Our classroom robot has its fuses behind a window in the side of its base. Design the cover for that window. School staff may open it, but only with a tool.

The wall is a vertical cylinder of 202 mm outer radius, 1.5 mm thick. Measured from the window's middle, the opening spans 13° to each side and 30 mm up and down. M4 nuts sit behind the wall at 15.25° to each side, at mid-height. The wall's top edge is 37 mm above the window's middle, under a plate that projects 3 mm beyond the wall.

Other furniture and robots will scrape along it, so it should stand out little and have no sharp corners. Dry rooms. 150 a year, in the wall's colour.

A patch of the same curve, laid on the outside, is the plainest cover. It is laser-cut from 1.5 mm DC01 steel sheet, rolled to the wall's 202 mm radius and painted.

It spans 35° and is 70 mm high. That overlaps the window by 4.5°, or 16 mm, at each end and by 5 mm above and below. The ends are wider because the screws sit there: the centre of each 4.5 mm hole is about 8 mm from the window's edge and 8 mm from the cover's end. The top edge stops 2 mm under the wall's edge.

Two M4 screws at mid-height are enough for so small a panel, and they pull the curve against the wall. The corners have a 4 mm radius. The sheet stands only 1.5 mm out from the wall, and low, round screw heads add about 2 mm.

The model, in CadQuery:

```python
"""Fuse cover."""

import math
import cadquery as cq

CLEAR = {2: 2.4, 2.5: 2.9, 3: 3.4, 4: 4.5, 5: 5.5, 6: 6.6, 8: 9}
NOSE_R = 205
SKIN_INSET = 3
SKIN_T = 1.5
FUSE_COVER = (35, 70)
FUSE_SCREW_ARC = 30.5
FUSE_CORNER = 4
SKIN_R = NOSE_R - SKIN_INSET


def radial(r, angle, z):
    """A face that looks away from the z axis; its y runs along z."""
    c, s = math.cos(math.radians(angle)), math.sin(math.radians(angle))
    return cq.Plane((r * c, r * s, z), (-s, c, 0), (c, s, 0))


def curved_panel(arc, height, r0, r1):
    """A patch of a cylinder's wall with round corners, its middle on +x."""
    return (
        cq.Workplane("XZ")
        .moveTo((r0 + r1) / 2, 0)
        .rect(r1 - r0, height)
        .revolve(arc, (0, 0, 0), (0, 1, 0))
        .rotate((0, 0, 0), (0, 0, 1), -arc / 2)
        .edges("%LINE and (not |Z)")
        .fillet(FUSE_CORNER)
    )


def make_fuse_cover():
    cover = curved_panel(*FUSE_COVER, SKIN_R, SKIN_R + SKIN_T)
    for side in (-1, 1):
        hole = (
            cq.Workplane(radial(SKIN_R, side * FUSE_SCREW_ARC / 2, 0))
            .workplane(offset=-1)
            .circle(CLEAR[4] / 2)
            .extrude(SKIN_T + 2)
        )
        cover = cover.cut(hole)
    return cover


result = make_fuse_cover()
```
